A motor pod at the end of each drone arm is open underneath and holds the motor's drive board. I'd like you to close it.

Datum is the pod's axis, with x pointing away from the arm. The pod's rim is 62 mm outside and 59 mm inside. Two M3 posts stand level with the rim at (0, ±24). The board's live parts face the opening. A lamp on it must shine down through a plastic dome, which is glued under your part. The dome's rim is an oval centred at x = 16, 28.6 mm along x and 38 mm across, with a 1.2 mm wall.

Pods lean 3° about the x axis, half of them one way and half the other, and water that gets in must run out. The rotor's wash and light rain are the only loads. Eight per aircraft, so 1,600 a year.

Live parts face this cover, so it should insulate. A flat disc of 1.5 mm phenolic laminate does that, and a router cuts it without a mould. At 62 mm it ends flush with the pod.

The lamp's opening is 19 × 25 mm with 9 mm corners, centred over the dome at x = 16. It stays 3.6 mm inside the dome's inner edge along x and 5.3 mm across, so the glued rim lies wholly on sheet.

Two 3.4 mm holes take the post screws. Two more of the same size, at (−9, ±26), are drains. Their outer edges reach a radius of 29.2 mm, just inside the pod's wall at 29.5, where water gathers. One lies on the low side whichever way the pod leans, so one cover serves all eight pods.

CAD program (CadQuery, mm):

```python
"""Pod cover."""

import cadquery as cq

M3_CLEAR = 3.4
POD_D = 62
POD_BOSSES = [(0, -24), (0, 24)]
COVER_T, LAMP_X, LAMP_HOLE = 1.5, 16, (25, 33)
COVER_DRAINS = [(-9, -26), (-9, 26)]

lamp_opening = (
    cq.Workplane("XY")
    .center(LAMP_X, 0)
    .rect(LAMP_HOLE[0] - 6, LAMP_HOLE[1] - 8)
    .extrude(COVER_T)
    .edges("|Z")
    .fillet(9)
)

cover = (
    cq.Workplane("XY")
    .circle(POD_D / 2)
    .extrude(COVER_T)
    .cut(lamp_opening)
    .faces(">Z")
    .workplane(origin=(0, 0, COVER_T))
    .pushPoints(POD_BOSSES + COVER_DRAINS)
    .hole(M3_CLEAR)
)

result = cover
```
